A motor controller has a mains isolator on its top wall, turned by a handle and padlocked at off. I need the fixed plate under that handle. It must let the padlock slider rise at off and nowhere else.

Heights count up from the wall. Angles run anticlockwise from above: 0° is right, 90° is toward the frame.

- A round drive journal, 9.8 across, rises on the axis.
- Two steel sleeves, 4.5 across with M3 screws inside, stand 2 proud of the wall, 10 from the axis at 45° and 225°.
- The handle's disc, 29 across, turns 12.8 above the wall, from on at 90° to off at 180°.
- The slider's toe is 3 wide, lies 9 to 13 from the axis and 2.4 to 9.7 high. At off it rises 8 and must then hold the handle against 2 N m.
- The frame flange stands 22 behind the axis.
- Under the plate the wall is sunk 2.5, from 18 behind the axis to 13 in front and 19 to each side. A boss round the journal and sleeves stays at the wall's level.
- The wall ends 19 in front of the axis. The cover carries on flush from there, falling away by 3°, and comes off forward. Its screws leave it 0.3 of play up and down.

Splashing water, -10 to 40 °C. 10,000 a year.

The toe must be held down at every angle but one, so the plate has a well with a lip over the toe's path. The lip's underside is 10.5 high, 0.8 above the toe, and overlaps it by 2.5. It runs from 68° to 202°, 22° past both ends of the travel. Its only opening, 3.6 wide, is at 180°.

Locked, 2 N m at 11.75 from the axis gives 170 N. On 2.5 x 2 = 5 mm² of lip that is 34 MPa, which suits injection-moulded PA6-GF30 V0.

The floor is 2 thick, level with the sleeves' ends, so the screws clamp steel and their washers keep the plate down. Below the lip the floor is open; the mould's core reaches through there and forms the lip without a slide.

The well is 28 across and its rim 12.5 high, 0.3 under the disc. The 43 square body is cored to walls of about 2, and a 5 x 1.5 notch at its foot drains it down to the wall's level. The recess below keeps up to 2.5 of water, 2.4 under the toe; frozen, it rises by 0.2 and stays clear.

The front 2.5 of the foot stands over the cover. At the wall's level it would have 0.13 of room at most, and a cover that sits 0.3 high would catch on it. So the foot is raised by 0.5 from 18.5 in front of the axis to the front edge, which leaves at least 0.2 above such a cover.

The part in CadQuery (millimetres):

```python
"""Switch plate."""

import math
import cadquery as cq

SHUT_OFF = 3.5  # the lean of faces where a mould's halves meet
PLAY = 0.2
SWITCH_PANEL = 6.2
PLATE, PLATE_HEIGHT, PLATE_RING, PLATE_WALL = 43, 10, 12.5, 2
FOOT_FRONT, FOOT_RISE = 18.5, 0.5  # from so far in front of the axis the foot is raised, clear of the cover
WELL_R, LOCK_LIP_R = 14, 10.5
SWITCH_SCREW_R, SWITCH_SCREW_ANGLE = 10, 45
BLOCK_INSERT = dict(size=3, body=4, length=5.2, head=6, head_t=1.2)  # threaded, in the isolator behind the wall; its head stands on the isolator's top
SWITCH_SLEEVE = (3.3, 4.5, SWITCH_PANEL + PLATE_WALL - BLOCK_INSERT["head_t"])  # steel, from a screw's washer down to that head
SHAFT_HOLE = 10.5
HANDLE_TURN = 90
SLIDER = 3


def sector(inner, outer, start, end, low, high, draft=1):
    """Part of a ring between two angles and two levels, narrowing upward."""
    lean = (high - low) * math.tan(math.radians(draft))

    def outline(z, grow):
        spread = math.degrees(grow / inner)
        first, last = start - spread, end + spread
        middle = (first + last) / 2

        def at(radius, angle):
            return radius * math.cos(math.radians(angle)), radius * math.sin(math.radians(angle))

        return (
            cq.Workplane("XY", origin=(0, 0, z))
            .moveTo(*at(inner - grow, first))
            .lineTo(*at(outer + grow, first))
            .threePointArc(at(outer + grow, middle), at(outer + grow, last))
            .lineTo(*at(inner - grow, last))
            .threePointArc(at(inner - grow, middle), at(inner - grow, first))
            .close()
            .val()
        )

    return cq.Workplane(obj=cq.Solid.makeLoft([outline(low, lean), outline(high, 0)], True))


LOCK_SWEEP = (90 - 22, 90 + HANDLE_TURN + 22)  # where the slider's toe runs


def plate_hollow():
    """Cored from below round the well, under the lip, and through the rim for a drain."""
    return (
        cq.Workplane("XY")
        .sketch()
        .rect(PLATE - 2 * PLATE_WALL, PLATE - 2 * PLATE_WALL)
        .vertices()
        .fillet(1)
        .finalize()
        .extrude(PLATE_HEIGHT - PLATE_WALL, taper=1)
        .faces(">Z")
        .edges()
        .fillet(0.5)
        .union(cq.Workplane(obj=cq.Solid.makeCone(PLATE / 2 - PLATE_WALL - 0.3, PLATE / 2 - PLATE_WALL - 0.5, PLATE_RING - PLATE_WALL)))
        .cut(cq.Workplane(obj=cq.Solid.makeCone(WELL_R + 1.5, WELL_R + 1.8, PLATE_RING)))
        .union(sector(LOCK_LIP_R - 0.2, WELL_R + 3, LOCK_SWEEP[0] - 1, LOCK_SWEEP[1] + 1, 0, PLATE_RING - PLATE_WALL, SHUT_OFF))
        .union(cq.Workplane("XY", origin=(-PLATE / 2, 0, 0)).box(2 * PLATE_WALL, 5, 1.5, centered=(False, True, False)))
    )


plate = (
    cq.Workplane("XY")
    .sketch()
    .rect(PLATE, PLATE)
    .vertices()
    .fillet(1.5)
    .finalize()
    .extrude(PLATE_HEIGHT, taper=0.5)
    .faces(">Z")
    .edges()
    .fillet(0.3)
    .union(cq.Workplane(obj=cq.Solid.makeCone(PLATE / 2 - 0.4, PLATE / 2 - 0.6, PLATE_RING - PLATE_HEIGHT, cq.Vector(0, 0, PLATE_HEIGHT))))
    .faces(">Z")
    .edges()
    .fillet(0.6)
    .cut(plate_hollow())
)

# A well for the shaft and screws; the slider's toe runs under its lip, whose only seat is at off
well = cq.Workplane(obj=cq.Solid.makeCone(WELL_R - 0.2, WELL_R, PLATE_RING - PLATE_WALL, cq.Vector(0, 0, PLATE_WALL)))
seat = (
    cq.Workplane("XY", origin=(0, 0, PLATE_RING))
    .polarArray(WELL_R - 2, 90 + HANDLE_TURN, 360, 1)
    .rect(4.2, SLIDER + 0.6)
    .extrude(-PLATE_WALL)
)
shaft_hole = cq.Workplane("XY").circle(SHAFT_HOLE / 2).extrude(PLATE_WALL)
screw_holes = (
    cq.Workplane("XY")
    .polarArray(SWITCH_SCREW_R, SWITCH_SCREW_ANGLE, 360, 2)
    .circle(SWITCH_SLEEVE[1] / 2 + PLAY / 2)
    .extrude(PLATE_WALL)
)
cover_room = cq.Workplane("XY", origin=(0, -FOOT_FRONT - PLATE, 0)).box(2 * PLATE, PLATE, FOOT_RISE, centered=(True, False, False))
plate = (
    plate.cut(well)
    .union(sector(LOCK_LIP_R, WELL_R + 1, *LOCK_SWEEP, PLATE_RING - PLATE_WALL, PLATE_RING))
    .cut(seat)
    .cut(shaft_hole)
    .cut(screw_holes)
    .cut(cover_room)
)

result = plate
```
